A welding torch's metal shell is flanged to a collision sensor. A ring is wanted that spreads the screws' pressure over the flange and shields the joint. Heights count from the sensor's face toward the torch tip.

- Sensor's head: 64 mm across, with four M3 threads on a 58 mm circle.
- Shell: flange 64 mm across and 4 mm thick, with matching holes; beyond it a tube 50 mm across, which runs on past 30 mm.
- M3 × 16 screws, about 1 kN each. They should find at least 6 mm of thread in the sensor.
- The workpiece is at welding voltage. In a glancing touch it should meet this ring before it meets the sensor's head or the flange, and no current may pass.
- Spatter lands here and must not fuse on.
- 300 a year.

The ring has to insulate, stand heat and bear screw heads, so it is turned from phenolic laminate. Metal spatter doesn't weld to that, and it doesn't soften as common plastics do.

It is a stepped cap. A 64.4 mm skirt drops over the shell's flange, and a 50.2 mm bore fits round the tube. The skirt ends 0.2 mm before the sensor's face, so the screws press on the flange and not on the skirt. At 69 mm outside it stands 2.5 mm proud of both metal parts, and a glancing workpiece touches it first.

The screw heads are sunk 3.5 mm, which leaves 4.5 mm of laminate under them and 7.5 mm of screw in the sensor. A head bears on about 15 mm², so 1 kN gives 68 MPa, which laminate takes in compression. Inward of the counterbores only 0.65 mm of wall remains, backed by the shell's tube.

The part in FreeCAD (millimetres):

```python
"""Torch ring. The sensor's face is at z = 238, and the torch tip lies toward +z."""

import math
import FreeCAD as App
import Part
from FreeCAD import Vector

NIP = 0.2  # left open under the skirt, so that the screws squeeze the shell's flange
CLEARANCE = 3.4
COUNTERBORE = 6.5


def polar(radius, angle, level):
    return Vector(radius * math.cos(math.radians(angle)), radius * math.sin(math.radians(angle)), level)


def ring(d, count, first, level):
    return [polar(d / 2, first + 360 * k / count, level) for k in range(count)]


def revolved(section):
    """Section: (radius, level) points."""
    points = [Vector(r, 0, z) for r, z in section]
    face = Part.Face(Part.makePolygon(points + points[:1]))
    return face.revolve(Vector(0, 0, 0), Vector(0, 0, 1), 360)


SENSOR_END = 238
RING_END = 250
SHELL_FLANGE = 242
head = RING_END - 3.5
start = SENSOR_END + NIP
chamfer = 0.5
outer = 69 / 2
skirt = 64.4 / 2
bore = 50.2 / 2

piece = revolved([
    (outer - chamfer, start),
    (outer, start + chamfer),
    (outer, RING_END - chamfer),
    (outer - chamfer, RING_END),
    (bore + chamfer, RING_END),
    (bore, RING_END - chamfer),
    (bore, SHELL_FLANGE + chamfer),
    (bore + chamfer, SHELL_FLANGE),
    (skirt, SHELL_FLANGE),
    (skirt, start + chamfer),
    (skirt + chamfer, start),
])

cuts = [Part.makeCylinder(COUNTERBORE / 2, RING_END - head + 1, p) for p in ring(58, 4, 45, head)]
cuts += [Part.makeCylinder(CLEARANCE / 2, head - SHELL_FLANGE + 2, p) for p in ring(58, 4, 45, SHELL_FLANGE - 1)]

result = piece.cut(cuts)
Part.show(result)
```
